The fixed axle of the most heavily loaded compound gear in a small servo. Heights are from the aluminium deck that it stands on.

- Deck: 2 mm reamed hole, 3.1 mm deep, open below.
- Gear: steel, bore 1.515 mm, from 0.25 to 7.9 mm height. Its lower thrust face is 3 mm across and must not rub on the deck; it may sink by 0.1 mm.
- Cover: roof at 8.0 mm, with a blind 1.53 mm hole up to 10.4 mm. The cover is lowered over the pin and is partly located by it.
- Load at stall: about 390 N sideways, spread along the gear. Speed up to 630 rpm, greased.
- Yearly need: 1,500.

Bending settles the material. With 390 N spread over about 7.9 mm, the moment at the foot is 390 x 7.9 / 8 = 385 N mm. A 1.5 mm section has a modulus of 0.33 mm³, so the stress is about 1.2 GPa. Soft steel would yield; hardened 100Cr6 holds that, and its ground surface suits a plain bearing.

The pin is turned, hardened and ground. Its foot is 2.02 mm across and 2.5 mm long, a 0.02 mm press in the reamed hole. A collar of 2.4 mm diameter, 0.15 mm high, stops the pressing at the right depth and carries the gear's thrust face clear of the deck.

The corner between journal and collar has a 0.2 mm radius. It lies where the bending is greatest, and grinding can't make it sharp. With a radius of only 0.05 mm the stress would peak at about 2.3 x 1.2 = 2.8 GPa, more than the steel bears. The gear's bore is still sharp at its lower end and would ride on the 0.2 mm radius, so before the pin is made the gear's designer is asked for a 0.25 mm chamfer there. It clears the radius and leaves a ring 0.19 mm wide to run on the collar. Even with the radius the stress peaks at about 1.6 x 1.2 = 1.9 GPa, under the 2.2 GPa or so that 100Cr6 bears at 60 HRC. That covers a single stall. Stalls in the two directions bend the pin to and fro, and the steel bears only about 0.8 GPa of that without end. Repeated stalls will therefore tire the pin, and how many it lasts must be tested before the series is made.

The journal ends at 10.3 mm, which puts 2.3 mm of it in the cover and leaves 0.1 mm at the end of the hole. Both ends have 0.1 mm chamfers to lead them in.

CAD program (FreeCAD, mm):

```python
"""Main pin. z = 0 is the deck; DECK, GEAR_FLOOR and the pins' tops are heights from the servo's bottom face."""

import FreeCAD as App
import Part
from FreeCAD import Vector

EDGE_BREAK = 0.1
DECK = 12.8
GEAR_FLOOR = 18.1  # where the servo's three shorter pins stand
PRESS = 0.02
PIN_D = 1.5
FIRST_PIN_D = 1
PIN_TOP = 23.1
FOOT_D, PIN_COLLAR_D, PIN_COLLAR_H = 2, 2.4, 0.15
PIN_BLEND = 0.2  # radius between journal and collar; the gear's bore needs a 0.25 chamfer to clear it
PINS = {
    1: dict(d=FIRST_PIN_D, base=GEAR_FLOOR, foot=0.95, top=20.35),
    2: dict(d=PIN_D, base=GEAR_FLOOR, foot=0.95, top=PIN_TOP),
    4: dict(d=PIN_D, base=DECK, foot=2.5, top=PIN_TOP),
}
PINS[3] = PINS[2]


def mouth(part, z, diameter):
    """The round edges of that diameter at height z."""
    circles = [e for e in part.Edges if isinstance(e.Curve, Part.Circle)]
    return [e for e in circles if abs(e.Curve.Center.z - z) < 1e-4 and abs(2 * e.Curve.Radius - diameter) < 1e-4]


n = 4

pin = PINS[n]
length = pin["top"] - pin["base"]
foot = Part.makeCylinder((FOOT_D + PRESS) / 2, pin["foot"], Vector(0, 0, -pin["foot"]))
collar = Part.makeCylinder(PIN_COLLAR_D / 2, PIN_COLLAR_H)
journal = Part.makeCylinder(pin["d"] / 2, length)
stud = foot.multiFuse([collar, journal]).removeSplitter()
stud = stud.makeChamfer(EDGE_BREAK, mouth(stud, length, pin["d"]) + mouth(stud, -pin["foot"], FOOT_D + PRESS))
stud = stud.makeFillet(PIN_BLEND, mouth(stud, PIN_COLLAR_H, pin["d"]))

result = stud
Part.show(result)
```
